Half of a small quadcopter's rotors turn clockwise, seen from above, with two loose blades each. Design that blade; 400,000 are needed a year.

- Datum: the blade's pivot, 5 mm from the motor's axis, with z 0 on top of the motor.
- It turns on a shoulder screw, 2.4 mm in diameter and 2.15 mm high under a 4 mm head. Spin throws it open, and it folds back by hand.
- The second pivot is 10 mm away, on the other side of the axis.
- Each rotor lifts 43 g in hover at about 8,350 rpm, and 1.6 times that at 10,500 rpm.
- Hover power must be low, within a swept diameter of 130 mm.
- Beginners will hit walls and furniture with it.

A large disc needs the least power, so the tip lies 55 mm from the pivot and the rotor measures 120 mm. PA6 bends in a knock where a stiffer plastic would chip, and moulding gives the twist at no extra cost.

The chord is widest, 12 mm, at 20 mm from the pivot and narrows to about 5 mm at the tip. The pitch falls from 18° to 6° over the same length, because the outer parts move faster through the air. Thickness goes from 1.1 to 0.7 mm, with edges of 0.55 mm that still fill in the mould.

The hub is 5 mm across and 2 mm high, which leaves about 0.15 mm of play under the screw's head. Its 2.6 mm bore turns freely on the shoulder. At 10,500 rpm a blade of about 0.46 g, centred some 30 mm from the motor's axis, pulls with 17 N. Over the hub's 4.75 mm² beside the bore that is under 4 MPa.

CAD program (build123d, mm):

```python
"""Clockwise blade."""

from math import radians, tan
from build123d import *

DRAFT = 0.7
FIT = 0.2  # on the diameter, wherever a moulded piece turns or slides in
SIDES = (1, -1)
HUB_D = 5
HUB_H = 2
SHOULDER_D = 2.4
HEAD_D = 4
BLADE = [(1.6, 1.7, 1.2, -1.7, 0.7, 1.1), (4, 2.7, 2.6, -3.3, 0.6, 1.1), (7, 3.4, 3.5, -4.6, 0.5, 1), (11, 3.9, 3.7, -6.3, 0.45, 1), (15, 4.2, 3.7, -7.5, 0, 0.95),
         (20, 4.3, 3.7, -7.7, -0.2, 0.9), (27, 4.2, 3.5, -7.2, 0.1, 0.9), (35, 4, 3.4, -6.2, 0.7, 0.85), (43, 3.6, 3.3, -5, 1.5, 0.8), (50, 3, 3.1, -3.6, 2.2, 0.75), (55, 2.6, 3.1, -2.5, 2.6, 0.7)]
BLADE_EDGE, BLADE_CAMBER = 0.55, 0.045


def pins(places, d, start, end, draft=DRAFT, mode=Mode.ADD, plane=Plane.XY):
    """Round bosses of diameter d at the start, which narrow by their draft toward the end."""
    radii = [d / 2, d / 2 - abs(end - start) * tan(radians(draft))][:: 1 if end > start else -1]
    with Locations([plane.location * Pos(x, y, (start + end) / 2) for x, y in places]):
        if draft:
            Cone(*radii, abs(end - start), mode=mode)
        else:
            Cylinder(d / 2, abs(end - start), mode=mode)


def holes(places, d, start, end, draft=0, plane=Plane.XY):
    pins(places, d, start, end, draft, Mode.SUBTRACT, plane)


def blade_faces(reach, lead_v, lead_z, trail_v, trail_z, thick, hand):
    """The points of an aerofoil's upper and lower face, from the leading edge back."""
    chord = lead_v - trail_v
    rise = lambda t, fullness, way: 4 * t * (1 - t) * BLADE_CAMBER * chord + way * (BLADE_EDGE + (thick - BLADE_EDGE) * fullness) / 2
    return [[Vector(reach, hand * (lead_v - t * chord), lead_z + t * (trail_z - lead_z) + rise(t, fullness, way)) for t, fullness in AEROFOIL] for way in SIDES]


AEROFOIL = ((0, 0), (0.12, 0.7), (0.35, 1), (0.7, 0.65), (1, 0))  # (share of the chord, share of the thickness)


def aerofoil(station, hand):
    upper, lower = blade_faces(*station, hand)
    spline = lambda points: Edge.make_spline(points, parameters=[t for t, _ in AEROFOIL])
    return Face(Wire([spline(upper), Edge.make_line(upper[-1], lower[-1]), spline(lower), Edge.make_line(lower[0], upper[0])]))


hand = -1

with BuildPart() as blade:
    loft([aerofoil(station, hand) for station in BLADE])
    pins([(0, 0)], HUB_D, 0.02, HUB_H, 0)
    holes([(0, 0)], HEAD_D + 0.4, HUB_H, HUB_H + 2)
    holes([(0, 0)], SHOULDER_D + FIT, 0, HUB_H)

result = blade.part
```
